A deck with its top 332 above the bench carries a benchtop chiller's reservoir in front and mains electronics behind; positions are (x, y) in mm from the middle of the cabinet's front. The reservoir, 4 kg full and centred at (4, 169), is strapped at (-58 and 66, 39 and 299), its hoses, 37 thick with lagging, pass at (-50 and 30, 244), a splash wall is fixed at (±70, 320), and behind it sit a control board at (-108 and 2, 334 and 452) and (-53, 401), a supply at (27 and 89, 425 and 499) and 20 mm grommets at (-98, 490) and (78, 345). Earth leads end on M4 studs at (-75, -50, -25 and 0, 540), (25, 556) and (±102, 556). Cable tie mounts snap into 4.8 mm holes, from above at (-44, 492), (20, 526), (108, 490), (60, 402) and (36, 350) and from below at (-98, 336 and 420), and one more hangs from a flush stud at (-98, 235), in front of the wall. It joins a post at (4, 466 and 502), a front frame at y 28 and a rear panel at y 579.6, both at x ±55, height 342, between side panels 238.6 apart whose front flanges reach x ±100.5; knocks reach 3 g, and 1,500 are needed yearly.

Water above mains wiring is the danger here, so spills need a way out in front of the splash wall. Coolant drains at the two front corners, where the deck has no upturned edge. It also seeps under the reservoir's foam to the two hose holes, which are 44 mm wide and leave a 3.5 mm ring round the lagged hoses. The splash wall is only screwed down, and its ends stop 1.2 mm short of the deck's upturned sides, so as drawn coolant can creep past it to the mains electronics. Its foot and both ends must be bedded in neutral-cure silicone sealant, which spares the zinc, up to the top of those sides, before a chiller is filled.

The reservoir hangs between front frame and post, 438 mm apart. A flat 1.21 mm sheet would sag 39 x 141² x 297² / (3 x 210,000 x 35 x 438) = 7 mm under its standing weight. Turning the long sides up 16 mm raises the second moment from 35 to about 2,700 mm⁴, and the sag falls to about 0.1 mm. These edges also keep spills from running off sideways.

Front and rear turn up 20 mm for the upright joints. They are 198 mm wide, so the front one passes between the side panels' flanges.

Galvanised steel resists the coolant, and turret punch and press brake make the many holes without special tools. Pressed-in nuts take the straps and wall from above.

The part in build123d (millimetres):

```python
"""Deck."""

import math
from build123d import *

X, Y, Z = Vector(1, 0, 0), Vector(0, 1, 0), Vector(0, 0, 1)
SIDES, HANDS = (-1, 1), {-1: "Left", 1: "Right"}
T, PLATE = 1.21, 1.9  # 18 and 14 gauge steel; each bends with an inside radius of its thickness
DEPTH = 582
TOP = 476
FOOT_H = 25
FRONT = 28  # depth of bezel and grille; the back of the front frame
BEZEL_Z = 388.5
FLOOR = FOOT_H + PLATE
FRAME_Y, REAR_Y = FRONT - PLATE, DEPTH - T  # outer faces of front frame and rear panel
INNER = 118.8  # half width of the chassis
RETURN, LIP, TAB = 20, 16, 99  # wide and narrow flanges; half width of those between the side panels
DECK = 332  # top of the deck
CLEAR, CLINCH = 5, {4: (5.4, 7.9), 5: (6.4, 8.7)}  # clearance hole for M4; shank and body of self-clinching nuts
MESH_Z = 209
STUD_X, STUD_PITCH = 111.5, 150.5
STANDOFF = 10
STANDOFF_D = 4.2
CLIP_T = 0.46
CLIP_REACH = 10
TUBE_PITCH = 22
ROWS = 4
LEVELS = 12
ROW_PITCH = TUBE_PITCH * math.cos(math.radians(30))
COIL_H = (LEVELS + 0.5) * TUBE_PITCH
COIL_MID, COIL_Y, COIL_Z, SHROUD_Y, SHROUD_HALF = -4, 32, 50, 134, 96
TUBES = [(COIL_Y + (row + 0.5) * ROW_PITCH, COIL_Z + COIL_H - (level + 1 - row % 2 / 2) * TUBE_PITCH)
         for level in range(LEVELS) for row in range(ROWS)[::1 if level % 2 else -1]]  # as the refrigerant meets them
LINE_X = 104
SOCKET = 8
LINK = 30
TEE = 16
VALVE = 32
DRIER = 45
EVAP_PORTS = (42, 172)
FOAM = 6
LIQUID_Z = TUBES[-1][1]
HOT_GAS_Z = 170
EVAP_AT = Vector(-6, 484, LIQUID_Z + EVAP_PORTS[1] / 2)
POST_X = EVAP_AT.X - FOAM
GAP = LINK - 2 * SOCKET
MIX_Y = 400
HOT_VALVE_Y = 300
FEED_VALVE_Y = MIX_Y - TEE - GAP - VALVE
DRIER_Y = FEED_VALVE_Y - VALVE - GAP - DRIER
VALVE_LUG = 16
PIPE_CLIP_H, PIPE_CLIP_T, PIPE_CLIP_REACH = 5.2, 2.4, 12  # it holds the warm side of the expansion valve
BRACKET_X, BRACKET_Y = LINE_X - PIPE_CLIP_H, (284, 312)
JACKET = 12
SLEEVE_OD = 37
TANK = (184, 212, 108)
TANK_AT = Vector(4, 169, DECK + JACKET)
STRAP_X = [TANK_AT.X + s * 62 for s in SIDES]
STRAP_Y = TANK[1] / 2 + JACKET + 12
OUTLET, INFLOW = (-50, 244), (30, 244)  # in the reservoir's floor
WALL_Y = 311
BOARD_AT = Vector(-53, 393, DECK - T + STANDOFF)
BOARD_HOLES = [(s * 55, k * 59) for s in SIDES for k in SIDES] + [(0, 8)]
SUPPLY_AT = Vector(58, 462, DECK)
SUPPLY_HOLES = (62, 74)
TIE_HOLE = 4.8
TRUNK_X = -98  # the mains wires run under the deck on the left, the signals on the right
BUSH = (20, 15, 25)
DECK_BUSHES = [(TRUNK_X, 490), (78, 345)]


def at(point, way, across=None):
    """A place at point whose z axis points along way."""
    return Plane(origin=point, x_dir=across, z_dir=way).location


def lifted(seats, z):
    return [seat * Pos(0, 0, z) for seat in seats]


def behind(seats, grip):
    """The places of nuts that lie grip under the screws' heads."""
    return [seat * Rot(X=180) for seat in lifted(seats, -grip)]


BASE_FRONT = [at((s * 55, FRAME_Y, 38), -Y) for s in SIDES]
BASE_REAR = [at((x, REAR_Y, 38), Y) for x in (-20, 55)]
DECK_FRONT = [at((s * 55, FRAME_Y, DECK + 10), -Y) for s in SIDES]
DECK_REAR = [at((s * 55, REAR_Y, DECK + 10), Y) for s in SIDES]
DECK_POST = [at((POST_X + 16, EVAP_AT.Y + s * 18, DECK), Z) for s in SIDES]
POST_FOOT = [at((POST_X + 16, EVAP_AT.Y + s * 18, FOOT_H), -Z) for s in SIDES]
COIL_FRONT = {s: [at((COIL_MID + s * (SHROUD_HALF - 7), FRAME_Y, z), -Y) for z in (82, 295)] for s in SIDES}
COIL_REAR = {s: [at((COIL_MID + s * (SHROUD_HALF - 7), SHROUD_Y + T, z), Y) for z in (82, 295)] for s in SIDES}
BRACKET_FOOT = [at((BRACKET_X - 12, sum(BRACKET_Y) / 2 + s * 7, FOOT_H), -Z) for s in SIDES]
VALVE_SEAT = at((BRACKET_X + T, HOT_VALVE_Y, HOT_GAS_Z - VALVE_LUG), X)
PIPE_CLIP_SEAT = at((BRACKET_X + PIPE_CLIP_T, DRIER_Y + DRIER + GAP / 2, LIQUID_Z - PIPE_CLIP_REACH), X, Z)
WALL_SEATS = [at((s * 70, WALL_Y + 9, DECK + T), Z) for s in SIDES]
STRAP_SEATS = [at((x, TANK_AT.Y + s * STRAP_Y, DECK + T), Z) for x in STRAP_X for s in SIDES]
BEZEL_LOW = [at((s * 70, FRAME_Y - T, BEZEL_Z - 9), -Y) for s in SIDES]
BEZEL_HIGH = [at((s * 70, FRONT, TOP - 11), Y) for s in SIDES]  # the cover hooks over these heads
SIDE_FRONT = {s: [at((s * 109, FRAME_Y, z), -Y) for z in (40, 180, 320)] for s in SIDES}
SIDE_REAR = {s: [at((s * 109, DEPTH, z), Y) for z in (40, 210, 430)] for s in SIDES}
COVER_REAR = [at((s * 70, DEPTH, TOP - 12), Y) for s in SIDES]
CLIP_SEATS = [at((s * (STUD_X - CLIP_REACH), FRAME_Y - CLIP_T, MESH_Z + k * STUD_PITCH), -Y, -s * X) for s in SIDES for k in SIDES]
SUPPLY_SEATS = [at(SUPPLY_AT + (s * SUPPLY_HOLES[0] / 2, k * SUPPLY_HOLES[1] / 2, -T), -Z) for s in SIDES for k in SIDES]
NUTS = {"Base": behind(BASE_FRONT, 2 * PLATE) + behind(BASE_REAR, T + PLATE),
        "Front frame": behind(BEZEL_LOW, T + PLATE) + behind(CLIP_SEATS, CLIP_T + PLATE),
        "Rear panel": behind(SIDE_REAR[-1] + SIDE_REAR[1] + COVER_REAR, 2 * T),
        "Deck": behind(DECK_FRONT, PLATE + T) + behind(DECK_REAR + STRAP_SEATS + WALL_SEATS, 2 * T),
        "Post": behind(POST_FOOT, 2 * PLATE) + behind(DECK_POST, T + PLATE),
        "Valve bracket": behind(BRACKET_FOOT, 2 * PLATE) + behind([VALVE_SEAT], T + PLATE) + behind([PIPE_CLIP_SEAT], PIPE_CLIP_T + PLATE),
        "Bezel": behind(BEZEL_HIGH, PLATE + T),
        **{f"{side} panel": behind(SIDE_FRONT[s], PLATE + T) for s, side in HANDS.items()},
        **{f"{side} end plate": behind(COIL_FRONT[s], PLATE + T) + behind(COIL_REAR[s], 2 * T) for s, side in HANDS.items()}}
DECK_EARTHS = {**{name: at((-25 * k, 540, DECK), Z, -Y) for k, name in enumerate(("inlet", "compressor", "fan", "pump"))},
               "supply": at((25, 556, DECK), Z, X), **{side: at((s * 102, 556, DECK), Z, -s * X) for s, side in HANDS.items()}}
TIES = {"Base": {"drier": at((82, 255, FLOOR), Z, Y), "right lamp": at((82, 170, FLOOR), Z, Y), "left lamp": at((-25, 150, FLOOR), Z, X)},
        "Front frame": {"frame left": at((-65, FRONT, 362), Y, X), "frame right": at((70, FRONT, 362), Y, X)},
        "Post": {"post": at((POST_X - PLATE, 500, 288), -X, Z)},
        "Valve bracket": {"bracket": at((BRACKET_X - PLATE, 298, 120), -X, Z)},
        "Shroud": {"shroud left": at((-65, SHROUD_Y + T, 305), Y, X), "shroud right": at((55, SHROUD_Y + T, 305), Y, X)},
        "Splash wall": {"wall": at((-85, WALL_Y + T / 2, 388), Y, Z)},
        "Deck": {"terminals": at((-44, 492, DECK), Z, X), "supply": at((20, 526, DECK), Z, X), "12 V rear": at((108, 490, DECK), Z, Y),
                 "12 V front": at((60, 402, DECK), Z, X), "plugs": at((36, 350, DECK), Z, X),
                 "trunk rear": at((TRUNK_X, 420, DECK - T), -Z, Y), "trunk middle": at((TRUNK_X, 336, DECK - T), -Z, Y)}}
TIE_STUD = at((TRUNK_X, 235, DECK), -Z, Y)  # there a flush stud closes its hole, and carries the mount
BOARD_POSTS = [Pos(BOARD_AT + (x, y, -STANDOFF)) for x, y in BOARD_HOLES]
TANK_BARBS = [at((*place, TANK_AT.Z), -Z, Y) for place in (OUTLET, INFLOW)]


def slab(x, y, z, mode=Mode.ADD):
    """A block between two values on each axis."""
    with Locations((sum(x) / 2, sum(y) / 2, sum(z) / 2)):
        Box(abs(x[1] - x[0]), abs(y[1] - y[0]), abs(z[1] - z[0]), mode=mode)


def pierce(seats, d=CLEAR, reach=5):
    with Locations(*seats):
        Cylinder(d / 2, 2 * reach, mode=Mode.SUBTRACT)


def nut_holes(sheet):
    pierce(NUTS[sheet], CLINCH[4][0])


def tie_holes(sheet):
    pierce(TIES[sheet].values(), TIE_HOLE)


def flange(corner, inward, way, width, height, t=T, ears=0):
    """A square bend and its leg. corner: the middle of the sharp outside edge; ears widen the leg past the bend."""
    section = Plane(origin=corner, x_dir=inward, z_dir=inward.cross(way))
    with BuildPart() as fold:
        with BuildSketch(section):
            with Locations((2 * t, 2 * t)):
                Circle(2 * t)
                Circle(t, mode=Mode.SUBTRACT)
            Rectangle(2 * t, 2 * t, align=Align.MIN, mode=Mode.INTERSECT)
        extrude(amount=width / 2, both=True)
        with Locations(section.location * Pos(t / 2, height / 2 + t)):
            Box(t, height - 2 * t, width + 2 * ears)
    return fold.part


y0, y1, under = FRONT + 2 * T, REAR_Y - 3 * T, DECK - T
with BuildPart() as deck:
    slab((2 * T - INNER, INNER - 2 * T), (y0, y1), (under, DECK))
    for s in SIDES:
        add(flange((s * INNER, (y0 + y1) / 2, under), -s * X, Z, y1 - y0, LIP))
    add(flange((0, FRONT, under), Y, Z, 2 * TAB, RETURN))
    add(flange((0, REAR_Y - T, under), -Y, Z, 2 * TAB, RETURN))
    nut_holes("Deck")
    pierce(DECK_POST)
    pierce(SUPPLY_SEATS, 3.6)
    pierce(BOARD_POSTS, STANDOFF_D)
    pierce([*DECK_EARTHS.values(), TIE_STUD], 4)
    tie_holes("Deck")
    pierce([Pos(*bush, DECK) for bush in DECK_BUSHES], BUSH[0])
    pierce(TANK_BARBS, SLEEVE_OD + 7, 2 * JACKET)

result = deck.part
```
